This piece closes the front of an amphibious vehicle's upper hull and carries two marker lamps and a camera that watches the ground. Take its front face, top edge and centreline as datums. It fits between side walls 320 mm apart, meets a hatch flange at the top edge, and must end below against a bow plate whose face lies 72 mm behind the front face and reaches to 137 mm below the top edge. The lamps have 16 mm barrels, 129 mm each side of the centreline and 47 mm down, and look straight ahead. The camera, also with a 16 mm barrel, sits on the centreline 36 mm back and 128.5 mm down, and looks down and 26 degrees forward. All joints must be watertight under a shallow head of water, and reeds and floating wood strike the piece. The maker builds 50 vehicles a year.

Two faces at different angles are needed, one for the lamps and one for the camera. One 3 mm sheet of 5052-H32, laser-cut and folded once, gives both without a seam across the bow.

The upright face is 111 mm high. Below it the chin slopes back at 26 degrees to the level, so a camera fitted square to it has the angle asked for. The fold has a 4 mm inside radius. The chin's inner edge just meets the bow plate, where it is welded.

The sheet is 320 mm wide, to fit between the side walls and be welded along both edges. All three holes are 16.3 mm, which clears the barrels and leaves flat metal round them for the fittings' seals. They are cut in the flat, before folding.

The model, in CadQuery:

```python
"""Nose plate. The origin is on the floor under the vehicle's middle; x points to its left, y to the stern, z up.
The front face lies at y = -475, the top edge at z = 518 and the centreline at x = 0."""

from math import atan2, cos, sin, tan
import cadquery as cq

SIDES = (1, -1)  # left, right
SHEET = 3
SHEET_R = 4
BOW_Y = -403
BODY_X, BODY_Z, NOSE_Y, CHIN_Z = 163, 518, -475, (372, 407)
LAMP_X = 129
LAMP_Z = 471


def across(y):
    """The upright plane across the hull at y; it faces the bow."""
    return cq.Workplane("XZ", origin=(0, y, 0))


CHIN_SLOPE = atan2(CHIN_Z[1] - CHIN_Z[0], BOW_Y - NOSE_Y)
CHIN = cq.Plane((0, (BOW_Y + NOSE_Y) / 2, sum(CHIN_Z) / 2), (1, 0, 0), (0, -sin(CHIN_SLOPE), -cos(CHIN_SLOPE)))

foot = SHEET * sin(CHIN_SLOPE)
outer_bend = (NOSE_Y, CHIN_Z[1])
inner_bend = (NOSE_Y + SHEET, CHIN_Z[1] + SHEET * cos(CHIN_SLOPE) / (1 + sin(CHIN_SLOPE)))

plate = (
    cq.Workplane("YZ")
    .polyline([
        (NOSE_Y, BODY_Z),
        outer_bend,
        (BOW_Y - foot, CHIN_Z[0] + foot * tan(CHIN_SLOPE)),
        (BOW_Y, CHIN_Z[0] + SHEET / cos(CHIN_SLOPE)),
        inner_bend,
        (NOSE_Y + SHEET, BODY_Z),
    ])
    .close()
    .extrude(BODY_X - SHEET, both=True)
    .edges(cq.selectors.NearestToPointSelector((0, *outer_bend)))
    .fillet(SHEET_R + SHEET)
    .edges(cq.selectors.NearestToPointSelector((0, *inner_bend)))
    .fillet(SHEET_R)
)

plate = (
    plate.copyWorkplane(cq.Workplane(CHIN))
    .pushPoints([(0, 0)])
    .hole(2 * 8.15, 2 * SHEET)
    .copyWorkplane(across(NOSE_Y))
    .pushPoints([(s * LAMP_X, LAMP_Z) for s in SIDES])
    .hole(2 * 8.15, 2 * SHEET)
)

result = plate
```
